When a forklift brakes or tilts back, goods on the pallet lean on this backrest with up to 4.2 kN spread over it. It fills the 614 mm between two upright posts, 65 mm deep, which end 1,190 mm above the floor and whose front edges are flush with the fork faces; parts of the tilt frame reach up to 642 mm behind it. A carton 110 mm wide must not fall through, a driver should still see the load, and 100 are needed a year.

A grid that is stiff across its width and open to the eye can come from one sheet. I laser it from 8 mm S355 and fold the upper and lower edges back 65 mm, as deep as the posts, to which its ends are welded. The folds act as rails, so no separate frame is needed.

Five openings, 92 mm wide and 420 high, leave bars of 28 mm at a pitch of 120. A bar takes about a fifth of the 4.2 kN, some 820 N. Over 420 mm that makes 43 N m and 144 MPa, even if its ends are taken as hinged.

The rails are much stronger: 4.2 kN spread along one of them gives about 40 MPa. The lower rail starts at 660 mm, 18 above the tilt frame. Bends of 15 mm inside radius suit sheet this thick.

CAD program (OpenSCAD, mm):

```openscad
// Backrest.

$fn = 96;
eps = 0.01;

BOARD_Y = 1272;
BOARD_T = 20;
BOARD_HALF = 305;
FORK_T = 35;
FORK_FACE = BOARD_Y + BOARD_T + FORK_T;
BACKREST_Z = [660, 1190];
BACKREST_T = 8;
BACKREST_R = 15;
BACKREST_POST = [10, 65];
BACKREST_SHIM = 2;
BACKREST_HALF = BOARD_HALF + BACKREST_SHIM;
BACKREST_Y = FORK_FACE - BACKREST_POST[1];

low = BACKREST_Z[0];
top = BACKREST_Z[1];

// A block from y = start, with its two far corners rounded to r about the bend centres.
module bend_outline(r, start) {
    back = BACKREST_R + BACKREST_T;
    hull() {
        for (z = [low + back, top - back])
            translate([FORK_FACE - back, z])
                circle(r);
        translate([start, low + back - r])
            square([1, top - low - 2 * (back - r)]);
    }
}

// The section of the bent sheet; BACKREST_R is the inside radius of its bends.
module strip() {
    difference() {
        bend_outline(BACKREST_R + BACKREST_T, BACKREST_Y);
        bend_outline(BACKREST_R, BACKREST_Y - eps);
    }
}

module rectangle_rounded(size, r) {
    offset(r = r)
        offset(delta = -r)
            square(size, center = true);
}

difference() {
    rotate([90, 0, 90])
        linear_extrude(2 * BACKREST_HALF, center = true)
            strip();

    for (i = [-2:2])
        translate([120 * i, FORK_FACE + eps, (low + top) / 2])
            rotate([90, 0, 0])
                linear_extrude(BACKREST_T + 2 * eps)
                    rectangle_rounded([92, top - low - 110], 15);
}
```
